We need the long member of a drone's arm, between its folding joint and its motor pod.

Measure from the stop inside the joint's sleeve. The sleeve has a 38.2 mm bore and grips the first 64 mm. The pod has the same bore, from 308 mm to its own stop at 381 mm. Both are split clamps. Each also has a fixed 3 mm pin that stops turning, 14 mm from its stop. The pins may come from above or below, depending on the corner.

The rotor's axis is 433 mm out and lifts with 150 N at most. The motor's leads lie coiled inside and need 33 mm. The arm should bend by no more than 2 mm. It works outdoors, in rain. Four a drone, 400 a year.

Clamps and leads both ask for a round tube. Stock 6061-T6, 38.1 × 1.2 mm, fits the bores with 0.1 mm of play and leaves 35.7 mm inside for the leads.

The worst section is at the sleeve's mouth. The moment is 150 × 369 = 55 N m, and 55,400 / 1,244 = 45 MPa, so strength is ample. Stiffness matters more: from there to the rotor the tube bends by about 1.5 mm. Carbon would be lighter, but it needs more care under split clamps and pins.

The tube is sawn to 381 mm and drilled 3.1 mm, 14 mm from each end. The holes go through both walls, so a pin can enter from above or below. Both ends are alike, so one tube fits every corner either way round.

CAD program (CadQuery, mm):

```python
"""Arm tube."""

import math
import cadquery as cq

DOWEL_D = 3
ROOT_X, ROTOR_X, ARM_ANGLE = 100, 460, 45
ARM_L = (ROTOR_X - ROOT_X) / math.cos(math.radians(ARM_ANGLE))
TUBE_D = 38.1
TUBE_WALL = 1.2
TUBE_U = 76
SLEEVE_DOWEL_U = 90
POD_SEAT = -52
POD_DOWEL_U = -66

TUBE_L = ARM_L + POD_SEAT - TUBE_U
TUBE_DOWELS = (SLEEVE_DOWEL_U - TUBE_U, TUBE_L + POD_DOWEL_U - POD_SEAT)


def tube(d, wall, length):
    """A tube along X."""
    return cq.Workplane("YZ").circle(d / 2).circle(d / 2 - wall).extrude(length)


dowel_holes = (
    cq.Workplane("XY")
    .pushPoints([(u, 0) for u in TUBE_DOWELS])
    .circle((DOWEL_D + 0.1) / 2)
    .extrude(TUBE_D, both=True)
)

result = tube(TUBE_D, TUBE_WALL, TUBE_L).cut(dowel_holes)
```
